This part carries a toy's arm and swings it 9° each way. Distances x are from the toy's mid-plane, along the shoulder axis.

- Drive: a 4 mm crank pin on a 9 mm radius, centred 57 mm below the axis. There is room for a lever between x 17.6 and 22.
- Torso: split bearings, 14.2 mm from x 21.4 and 13.8 mm at x 40, closed round the part late in assembly.
- Arm: its 11.25 mm hole turns from x 42 outward. A spring presses it inward from a ring at x 50, which has a central 2.6 mm tapping screw and 2.7 × 2 mm keys at front, rear and bottom. The joint slips at 0.075 N m.
- Two 0.9 mm lamp wires pass from inside the torso to the ring.
- Gearbox: a wall from x 12.4 to 14, with a notch whose floor is 7.65 mm below the axis. Until the torso closes, the arm must hang there by itself.

A child may pull the arm outward with 70 N. 200,000 a year.

Lever, bearing and arm journal are moulded as one piece in nylon, which is tough and runs quietly on the crank pin.

The lever is 2 mm thick, at x 18.4 to 20.4. Its 4.25 mm slot is open and flared at the bottom, so the arm can be lowered over the pin. A small hook, 5 mm wide, drops 1.9 mm behind the gearbox wall and holds the arm until the torso closes. It is formed through a window in the lever, so the mould needs no slide.

The hub tapers from 14 to 13.6 mm to suit the two bearings. A 17 mm flange behind it takes the 70 N pull at about 1 MPa. At x 42 the hub steps down to the 11 mm journal, and the arm rubs on that step.

The bore is 9.8 mm at its outer end and carries the wires. They go on through a 3.8 mm groove in the journal. The end has a pilot for the screw and three slots for the ring's keys.

CAD program (FreeCAD, mm):

```python
"""Shoulder lever. A hollow hub in the torso's seam, with the forked lever that the crank swings and the journal that the arm turns on. The lamp's wires lie in a groove of the journal."""

import math
import FreeCAD as App
import Part
from FreeCAD import Vector

THIN = 1.6
DRAFT = 1
FINE = 0.6
PILOT = 2.1
RUN = 0.25
LEAD_IN = 0.3
CRANK_Z, THROW, CRANK_PIN = 127, 9, 4
ARM_X, SHOULDER_Z = 55, 184
LED_WAY = 3.8
POD_HALF = 13
HUB_D, JOURNAL_D, JOURNAL_LENGTH, CORE_HOLE, CORE_HOLE_R = 14, 11, 8, 2.2, 3.3
KEY_W, KEY_H, KEY_ROOT = 2.7, 2, 2.4  # the friction ring's keys in the journal's end
POD_LED_R = 4.5
ARM_LEVER_X = 18.4
ARM_LEVER_T = 2
HUB_ROOT = 21.1
HOOK_W, HOOK_DROP, HOOK_LIP = 5, 7.2, (1.3, 1.9)  # it hangs the arm on the gearbox until the torso is closed
CASE_HALF = 14


def polar(r, angle, at=(0, 0)):
    return (at[0] + r * math.cos(math.radians(angle)), at[1] + r * math.sin(math.radians(angle)))


HUB_END = ARM_X - POD_HALF
X_AXIS = Vector(1, 0, 0)


def both(half):
    """A symmetric outline from its right half, which starts and ends on the centre line."""
    return half + [(-x, y) for x, y in half[-2:0:-1]]


def outline(x, points):
    """A closed wire through (y, z) points, square to the X axis."""
    return Part.makePolygon([Vector(x, y, z) for y, z in points + points[:1]])


def oblong(x, at, width, height):
    y, z = at
    w, h = width / 2, height / 2
    return outline(x, [(y - w, z - h), (y + w, z - h), (y + w, z + h), (y - w, z + h)])


def tapered_block(x, at, width, height, amount, taper):
    """An oblong drawn out along X, which narrows on all sides by the taper."""
    inset = 2 * abs(amount) * math.tan(math.radians(taper))
    return Part.makeLoft([oblong(x, at, width, height), oblong(x + amount, at, width - inset, height - inset)], True, True)


def pins(places, d, start, end, draft=DRAFT):
    """Round posts or holes along X: d across at start, and wider toward end by the draft."""
    length = abs(end - start)
    far = d / 2 + length * math.tan(math.radians(draft))
    way = Vector(math.copysign(1, end - start), 0, 0)
    return [Part.makeCone(d / 2, far, length, Vector(start, y, z), way) for y, z in places]


def pilots(places, mouth, end):
    """Holes for tapping screws."""
    return pins(places, PILOT, mouth, end, -FINE)


def slotted_bar(x, thickness, reach, eye, width, cheek, tip):
    """A lever from an eye on the X axis down to the slot that the crank pin runs in, reach away. The slot's cheeks narrow from cheek to tip."""
    near, far = reach + THROW + 0.2, reach - THROW - 0.2
    end_r = CRANK_PIN / 2 + tip
    half = [(width / 2, 0), (CRANK_PIN / 2 + cheek, near + CRANK_PIN / 2), (end_r, far)]
    sides = Part.makePolygon([Vector(x, y, z) for y, z in [(-y, z) for y, z in half[::-1]] + half])
    tip_arc = Part.Arc(Vector(x, end_r, far), Vector(x, 0, far - end_r), Vector(x, -end_r, far)).toShape()
    bar = Part.Face(Part.Wire(sides.Edges + [tip_arc])).extrude(X_AXIS * thickness)

    r = (CRANK_PIN + RUN) / 2
    slot = Part.Wire([
        Part.Arc(Vector(x, r, near), Vector(x, 0, near + r), Vector(x, -r, near)).toShape(),
        Part.LineSegment(Vector(x, -r, near), Vector(x, -r, far)).toShape(),
        Part.Arc(Vector(x, -r, far), Vector(x, 0, far - r), Vector(x, r, far)).toShape(),
        Part.LineSegment(Vector(x, r, far), Vector(x, r, near)).toShape(),
    ])
    bar = bar.fuse(Part.makeCylinder(eye / 2, thickness, Vector(x, 0, 0), X_AXIS))
    return bar.cut(Part.Face(slot).extrude(X_AXIS * thickness)).removeSplitter()


def keyways(x, angles, root, tip, width, depth):
    """Oblong blocks that lie along rays from the X axis, from x on."""
    block = Part.makeBox(depth, tip - root, width, Vector(x, root, -width / 2))
    return [block.rotated(Vector(0, 0, 0), X_AXIS, angle) for angle in angles]


KEY_ANGLES, LAMP_ANGLE = (0, 180, 270), 90  # up from the rear
HOOK_X = CASE_HALF - THIN - RUN  # the face of the hook's lip


def hook_window():
    """The window in the shoulder lever through which its hook is moulded."""
    return tapered_block(HOOK_X, (0, -HOOK_DROP - HOOK_LIP[1] / 2 - 0.05), HOOK_W + 0.2, HOOK_LIP[1] + 0.1, HUB_ROOT - HOOK_X + 1, -FINE)


axis, end, (lip_t, lip_h) = [(0, 0)], HUB_END + JOURNAL_LENGTH, HOOK_LIP

lever = slotted_bar(ARM_LEVER_X, ARM_LEVER_T, CRANK_Z - SHOULDER_Z, HUB_D + 4, 13, 4, 2)
fork = CRANK_Z - SHOULDER_Z - THROW
mouth = outline(0, both([(0, fork - 5), (CRANK_PIN / 2 + 1.3, fork - 5), ((CRANK_PIN + RUN) / 2, fork - 1), (0, fork + 1)]))
lever = lever.cut(Part.Face(mouth).extrude(X_AXIS * HUB_ROOT))

lever = lever.fuse(pins(axis, HUB_D + 3, HUB_ROOT, ARM_LEVER_X + ARM_LEVER_T)[0])
lever = lever.fuse(pins(axis, HUB_D, HUB_ROOT, HUB_END, -FINE)[0])
lever = lever.fuse(pins(axis, JOURNAL_D, HUB_END, end, -FINE)[0]).removeSplitter()
lever = lever.makeChamfer(LEAD_IN, [e for e in lever.Edges if abs(e.CenterOfMass.x - end) < 1e-4])
lever = lever.cut(pins(axis, HUB_D - 4.2, HUB_END - 2, ARM_LEVER_X, FINE)[0])

hook = tapered_block(ARM_LEVER_X, (0, -HOOK_DROP - lip_h / 2 + 0.9), HOOK_W, lip_h + 1.8, HOOK_X - lip_t - ARM_LEVER_X, FINE)
lever = lever.fuse(hook).removeSplitter()
lever = lever.cut(hook_window())

holes = pilots(axis, end, HUB_END - 2) + pins([polar(CORE_HOLE_R, angle) for angle in KEY_ANGLES], CORE_HOLE, end, HUB_END - 2, -FINE)
for hole in holes:
    lever = lever.cut(hole)
for key in keyways(end - KEY_H - 0.3, KEY_ANGLES, KEY_ROOT - 0.25, JOURNAL_D, KEY_W + 0.15, KEY_H + 0.3):
    lever = lever.cut(key)

groove_root = KEY_ROOT + 0.2
lever = lever.cut(tapered_block(HUB_END, (0, (groove_root + JOURNAL_D) / 2), LED_WAY, JOURNAL_D - groove_root, JOURNAL_LENGTH, -FINE))
lever = lever.cut(keyways(HUB_END - 2, [LAMP_ANGLE], groove_root, POD_LED_R + 0.4, LED_WAY, 2)[0])

result = lever.removeSplitter()
Part.show(result)
```
